Along the foot of a balcony battery's front runs a trim strip that also masks the status light, so that a lightning symbol shows. Its seat in the polycarbonate front panel is about 420 mm wide, starts 0.8 mm deep at 40 mm above the floor and leans back 5° down to height 5, where the panel's corners have a 5 mm radius. The seat's upper wall lies at height 40.2 and meets its back in a 0.5 mm radius. The panel has a window of about 9 × 20 mm centred 184.5 mm right of the middle at height 23.5, in which a light guide ends 0.3 mm behind the strip; the place is outdoors, from −15 °C to 75 °C in the sun, and 50,000 are needed a year.

This is a flat sheet with one opening, so I die-cut it from self-adhesive polycarbonate, opaque dark grey and UV-stabilised, since the plain sheet is clear and ages in the sun. The adhesive holds it over the whole seat and no clips are needed. It is the same plastic as the panel, so the two grow together in the sun.

At 0.8 mm thick it fills the seat's depth and lies flush with the face above. It is 419.6 mm long, just inside the panel's ends, so neither end stands out to be caught and peeled. Measured along the lean, from height 40 down to height 5 is 35 / cos 5° = 35.1 mm. A strip as high as that rides with its square upper back edge on the seat's 0.5 mm radius and stands about 0.1 mm proud. So the upper edge lies 0.4 mm lower, which clears the radius by 0.1 mm, and the strip is 34.7 mm high. That leaves a groove of about 0.6 mm under the seat's upper wall. The two lower corners follow the panel's 5 mm radius.

The lightning symbol is cut right through, about 5.6 mm wide and 16 mm high, centred 16.1 mm below the upper edge. The sheet round it covers the rest of the window, so light leaves only through the symbol.

The model, in OpenSCAD:

```openscad
// Lower strip, lying on its glued back at z = 0. The origin is midway between its ends,
// 40 above the floor; y runs up along the lean, and the upper edge lies at -STRIP_DROP.

$fn = 96;

HALF_W = 210;
CORNER = 5;
PANEL_Z = 5;
STRIP_Z = 40;
STRIP_T = 0.8;
STRIP_LEAN = 5;
STRIP_DROP = 0.4;  // keeps the upper edge clear of the seat's 0.5 inside radius
LAMP_X = 184.5;
LAMP_Z = 23.5;
FLASH = [[1.4, 7.8], [-2.5, -1.2], [-0.5, -1.2], [-2, -7.8], [-1.4, -7.8], [2.5, 1.2], [0.5, 1.2], [2, 7.8]];  // status light

high = (STRIP_Z - PANEL_Z) / cos(STRIP_LEAN);  // from the origin to the lower edge
half = HALF_W - 0.2;
eps = 0.01;

// Square corners at the top, round ones at the bottom.
module outline() {
    hull() {
        translate([-half, -CORNER])
            square([2 * half, CORNER - STRIP_DROP]);
        for (x = [-1, 1] * (half - CORNER))
            translate([x, CORNER - high])
                circle(r = CORNER);
    }
}

difference() {
    linear_extrude(height = STRIP_T)
        outline();
    translate([LAMP_X, LAMP_Z - STRIP_Z, -eps])
        linear_extrude(height = STRIP_T + 2 * eps)
            offset(delta = 0.2)
                polygon(FLASH);
}
```
